Behind the gears of a robot joint, this part closes the grease room and carries the output's rear bearing. The datum is its front face, which rests on the ring gear; distances run rearward.

- It sits in a housing bore of 45 mm.
- The bearing is sealed, 30 x 37 x 4 mm, and lies from 0 to 4 mm. Its outer ring spans 35.1 to 37 mm diameter; the inner ring turns. It is too thin to be pressed in.
- A 1 mm snap ring holds the part from behind. Its front face is at 2.7 mm and its inside diameter is 42.2 mm.
- The rotor's disc spins at 5.4 mm.
- The bearing brings 350 N sideways and 100 N rearward.
- Bearing and housing bore must be concentric.
- 10,000 a year, -20 to 50 °C in the open air.

Everything here is round, and the seat must run true to the outside. I turn it from 6061-T6 tube and cut the outside, the seat and both stop faces in one holding.

The outside is 44.98 mm and the seat 37.02 mm. Both slide with 0.02 mm of play for retaining compound, so the thin bearing ring is not squeezed.

The flange is 2.7 mm thick, which puts its back against the snap ring. The bearing is deeper than that, so a boss of 39.4 mm diameter runs on to 4.8 mm. It passes inside the snap ring and stays 0.6 mm short of the rotor.

The boss ends in a 0.8 mm lip with a 35.4 mm bore. The lip touches only the outer ring. A 100 N push shears it over π x 37 x 0.8 = 93 mm², about 1 MPa.

CAD program (OpenSCAD, mm):

```openscad
// Gear cover. It seats the second output bearing, holds the ring gear down and shuts the grease in.

$fn = 96;

edge = 0.3;  // lead-in and edge break
bond_play = 0.02;  // play of a seat that retaining compound holds
output_bearing = [30, 37, 4];  // 6706-2RS, one at each end of the carrier
shoulder_d = 35.4;
ring_seat_d = 45;
cover_t = 2.7;
cover_boss_d = 39.4;
cover_lip = 0.8;
cover_l = output_bearing[2] + cover_lip;

outside = ring_seat_d - bond_play;
seat = output_bearing[1] + bond_play;
width = output_bearing[2];

// Revolves a half section through [diameter, z] corners about the axis.
module turned(points) {
    rotate_extrude()
        polygon([for (p = points) [p[0] / 2, p[1]]]);
}

turned([
    [seat + 2 * edge, 0],
    [outside - 2 * edge, 0],
    [outside, edge],
    [outside, cover_t],
    [cover_boss_d, cover_t],
    [cover_boss_d, cover_l],
    [shoulder_d, cover_l],
    [shoulder_d, width],
    [seat, width],
    [seat, edge]
]);
```
